Two upright plates, joined by bars, carry a torpedo-shaped vehicle on a boat's deck. Datum: the floor, at the plate's middle.
- Hull: 155 across, painted, axis 250 above the floor, lowered in from above.
- Four bars, 28 across, end on the plate's inner face at x = ±110, heights 24 and 232, each with an M6 bolt. Strap eyes go under the upper bolts.
- One plate carries about 220 N at rest; allow 600 N for knocks.
- Must not tip sideways on a deck heeled 20 degrees, before strapping.
- No wider than 300.
- Sun, salt water, wet and uneven decks.
- 20 a year.

Tipping sets the width. With the weight 250 mm up, a half-width of 128 holds to atan(128 / 250) = 27 degrees, and 256 mm overall stays within the limit.

Black HDPE sheet of 10 mm is soft enough for a painted hull, does not rot or rust, stands the sun by its carbon black, and is milled flat in one setting. The top is cut to a half circle of 78 radius, so that the vehicle lies in to its middle and cannot roll out. The hull's own 77.5 would leave no play: in 20 degrees of cold the mouth closes by 0.00015 × 155 × 20 = 0.5 mm, the hull hardly shrinks with it, and it would catch on the two edges and rub its paint. At 78 the mouth is 156 wide, and keeps 0.5 mm of play in that cold. The circle's centre lies 0.5 above the plate's top, so that the hull, resting on the bottom of the notch, has its axis at 250.

A window below, 126 wide and 120 high, spreads to an arch of 84 radius at the floor. The plate therefore stands on two feet of 44 mm, which suits an uneven deck better than one long edge. The bridge between window and hull is 52.5 mm deep. With 600 N in its middle the stress is 600 × 126 / 4 / (10 × 52.5² / 6) = 4 MPa, well under what HDPE bears.

Four 6.6 mm holes take the bars' bolts; there is a further pair at x = ±67, 152 high.

The model, in build123d:

```python
"""Cradle plate, drawn flat: y is the height above the floor, z the thickness. The bars' Z is that height too."""

from build123d import *

AXIS_HEIGHT = 250
HULL_R = 77.5
CLEAR = {3: 3.4, 4: 4.5, 5: 5.5, 6: 6.6, 10: 10.5, 16: 16.5}
CRADLE_PLATE = 10
CRADLE_WIDTH = 256
CRADLE_WINDOW, CRADLE_WINDOW_TOP, CRADLE_ARCH_R = 126, 120, 84
CRADLE_BAR_X = 110
CRADLE_BAR_Z = (24, 232)
CRADLE_SPARE = (67, 152)
CRADLE_PLAY = 0.5  # a side, as the mouth closes in the cold; the notch is raised by as much, to keep the hull's height
HANG = (Align.CENTER, Align.CENTER, Align.MAX)


def on_face(z, points, down=False):
    """Places on the face at height z, whose z axis points out of it."""
    return [Pos(x, y, z) * Rot(180 * down, 0, 0) for x, y in points]


def pair(x, y):
    return [(x, y), (-x, y)]


def drill(places, d, depth):
    with Locations(*places):
        Cylinder(d / 2, depth, align=HANG, mode=Mode.SUBTRACT)


def cradle_bolts():
    return [point for z in CRADLE_BAR_Z for point in pair(CRADLE_BAR_X, z)]


with BuildPart() as plate:
    with BuildSketch():
        Rectangle(CRADLE_WIDTH, AXIS_HEIGHT, align=(Align.CENTER, Align.MIN))
        with Locations((0, AXIS_HEIGHT + CRADLE_PLAY)):
            Circle(HULL_R + CRADLE_PLAY, mode=Mode.SUBTRACT)
        RectangleRounded(CRADLE_WINDOW, 2 * CRADLE_WINDOW_TOP, 5, mode=Mode.SUBTRACT)
        Circle(CRADLE_ARCH_R, mode=Mode.SUBTRACT)
    extrude(amount=CRADLE_PLATE)
    drill(on_face(CRADLE_PLATE, cradle_bolts() + pair(*CRADLE_SPARE)), CLEAR[6], CRADLE_PLATE)

result = plate.part
```
